Inside the hollow steel pedestal of a press robot, two upright cross walls keep the side plates apart and prop the deck on which the robot's beam stands. Each fits between side plates 176 mm apart, and reaches from the foot plate's top, 15 mm above the mounting face, to the deck's underside at 480 mm. Assume that one of them carries all the weight above, 7 kN. The yearly need is 240.

The neighbours give the outline, 176 x 465 mm; thickness and opening are left to choose.

The rib is welded in, so it is S235 like any plain structural plate, laser-cut from 10 mm. An 80 mm hole sits in its middle. Beside the hole remain (176 - 80) x 10 = 960 mm², so 7 kN gives 7 MPa.

Buckling is the other question for a tall plate. Taken as a pin-ended strut of only that reduced section, over the full 465 mm, it holds 9.87 x 210,000 x 8,000 / 465² = 77 kN, eleven times the load.

The plate is symmetrical, so it cannot be welded in the wrong way round.

CAD program (OpenSCAD, mm):

```openscad
// Neck rib, drawn lying flat: the origin is the middle of its lower face, its width runs along X, its upright height along Y and its thickness along Z.

$fn = 96;

BEAM = 200;
BEAM_TOP = 750;
BEAM_Z = BEAM_TOP - BEAM / 2;
BEAM_LOW = BEAM_Z - BEAM / 2;
KEEL_H = 50;
FOOT_T = 15;
SIDE_T = 12;
DECK_T = 20;
RIB_T = 10;
INSIDE = BEAM / 2 - SIDE_T;
DECK_TOP = BEAM_LOW - KEEL_H;
DECK_LOW = DECK_TOP - DECK_T;
RIB_HOLE = 80;

module rib(height) {
    linear_extrude(RIB_T)
        difference() {
            square([2 * INSIDE, height], center = true);
            circle(d = RIB_HOLE);
        }
}

module neck_rib() {
    rib(DECK_LOW - FOOT_T);
}

neck_rib();
```
